- Half of a fixed blade row in a turbomolecular pump. Two identical halves make a row and a pump has four such rows, so 12,000 halves a year.
- The row passes gas downward between two spinning bladed discs. The middle discs' blades lie at 30° to the disc plane, 36 to 65 mm in diameter. Seen from above, all the discs turn anticlockwise, with their blades' upper edges leading.
- Datum: the seat under the row's rim. The disc below ends at -1 mm and the disc above starts at +4 mm. Stack tolerance can shift the row by 0.3 mm.
- The discs are already on the shaft when the row goes in. Their 18 mm hub passes through its middle and can move 0.15 mm sideways.
- Spacer rings clamp the rim from below and above, outside 66 mm diameter. The upper ring's 68.4 mm skirt surrounds it.
- High vacuum: no coatings, no trapped gas.

A whole ring could not pass the fitted discs, so each half slides in from the side. At 12,000 a year it is stamped from 0.5 mm 5052-H32, soft enough to bend at a 0.5 mm inside radius.

- **Fifteen vanes.** Each is slit free on three sides and bent up 30° from a 1 mm radial spoke, leaning against the rotor's blades. The spokes tie rim to hub, so no vane needs joining.
- **Height.** The vanes widen outward and rise 2.9 mm at the outside, 1.5 mm at the root. That leaves 1.1 mm to the disc above and 1 mm to the one below, well over the 0.3 mm tolerance.
- **Rim 68.2 mm.** It has 0.1 mm of play a side in the skirt, and the rings grip a band about 1 mm wide.
- **Bore 19 mm.** It clears the hub by 0.5 mm, more than the rotor's sideways movement.
- **Split edge.** It is set back 0.05 mm, so two centred halves do not butt.

CAD program (build123d, mm):

```python
"""Middle stator."""

from collections import namedtuple
from math import radians, tan
from build123d import *

HUB_D = 18
Row = namedtuple("Row", "blades angle root height thick")
MID_STATOR = Row(30, 30, 17.5, 3, 0.5)
STATOR_D, STATOR_BORE, STATOR_SPLIT, SPOKE_W = 68.2, HUB_D + 1, 0.05, 1
VANE_R, VANE_SLIT, VANE_START, VANE_BEND, BEND_K = 32, 0.5, 2, 0.5, 0.38


def vane_layout(row):
    """Angles of the spokes of a stator half, and the flat window and vane beside a spoke that lies along x."""
    step = (180 - 2 * VANE_START) / (row.blades // 2)

    def trapezium(inset):
        inner, outer = [(x, SPOKE_W / 2 + inset - x * tan(radians(step))) for x in (row.root + inset, VANE_R - inset)]
        return [(inner[0], -SPOKE_W / 2), inner, outer, (outer[0], -SPOKE_W / 2)]

    return [VANE_START + step * (i + 1) for i in range(row.blades // 2)], trapezium(0), trapezium(VANE_SLIT)


def bend_allowance(row):
    return radians(row.angle) * (VANE_BEND + BEND_K * row.thick)


row = MID_STATOR

angles, window, flat = vane_layout(row)
hinge = Axis((0, -SPOKE_W / 2, row.thick + VANE_BEND), (-1, 0, 0))
with BuildPart() as vane:
    with BuildSketch(Plane.XZ.offset(SPOKE_W / 2)), Locations((flat[0][0], 0)):
        Rectangle(flat[3][0] - flat[0][0], row.thick, align=Align.MIN)
    revolve(axis=hinge, revolution_arc=row.angle)
    with BuildSketch(Pos(hinge.position) * Rot(-row.angle, 0, 0) * Pos(-hinge.position)):
        Polygon(*[(x, min(y + bend_allowance(row), -SPOKE_W / 2)) for x, y in flat], align=None)
    extrude(amount=row.thick)
with BuildPart() as half:
    with BuildSketch():
        Circle(STATOR_D / 2)
        Circle(STATOR_BORE / 2, mode=Mode.SUBTRACT)
        split(bisect_by=Plane.ZX.offset(STATOR_SPLIT))
        with Locations(*[Rot(0, 0, a) for a in angles]):
            Polygon(*window, align=None, mode=Mode.SUBTRACT)
    extrude(amount=row.thick)
    with Locations(*[Rot(0, 0, a) for a in angles]):
        add(vane.part)

result = half.part
```
